In the nose of a stepper motor, an adjustable stop must hold the front bearing against a spring of 100 N and set the rotor's position to within a fraction of 0.4 mm. Taking the bearing's front face as datum, it works in an M42 x 1 internal thread that reaches 5.1 mm forward and may not stick out of it. It may touch only the bearing's outer ring, which is 40 mm outside with a 0.6 mm chamfer and has its shield inside 33 mm; a 14 mm shaft turns through it and grows to 17 mm from 1 mm ahead of the datum. A dropped parcel adds 830 N, the setting is made once from the front, and 20,000 a year are wanted.

Setting a position by hand suits a fine thread: on M42 x 1, 0.4 mm is 144° of turn. The ring is turned from free-cutting steel bar, threaded and parted off, then drilled and zinc plated.

It is 4.5 mm thick, so it ends 0.6 mm inside the 5.1 mm of thread. The face toward the bearing is relieved 1.5 mm deep inside 33 mm, which clears the shield, the inner ring and the shaft's 17 mm step. What remains bears on the outer ring from 33 to 38.8 mm. That is 327 mm², so 930 N presses with 2.8 MPa.

The 15 mm bore leaves 0.5 mm round the shaft. Two 3 mm holes, 25 mm apart, take a pin spanner from the front. Threadlocker keeps the setting.

The model, in CadQuery:

```python
"""Bearing retainer. Its front lies on z = 0 and z runs toward the bearing, whose front face, the brief's datum, is at z = 4.5."""

import cadquery as cq

LEAD_IN = 0.5
SHIELD_D = 33
RETAINER_D = 42
RETAINER_T = 4.5
RETAINER_BORE = 15
RETAINER_RELIEF = 1.5
SPANNER_PITCH, SPANNER_D = 25, 3

r, bore, relief = RETAINER_D / 2, RETAINER_BORE / 2, RETAINER_T - RETAINER_RELIEF
outside = [(r - LEAD_IN, 0), (r, LEAD_IN), (r, RETAINER_T - LEAD_IN), (r - LEAD_IN, RETAINER_T)]

result = (
    cq.Workplane("XZ")
    .polyline([(bore, 0), *outside, (SHIELD_D / 2, RETAINER_T), (SHIELD_D / 2, relief), (bore, relief)])
    .close()
    .revolve(360, (0, 0, 0), (0, 1, 0))
    .faces("<Z")
    .workplane(origin=(0, 0, 0))
    .rarray(SPANNER_PITCH, 1, 2, 1)
    .hole(SPANNER_D)
)
```
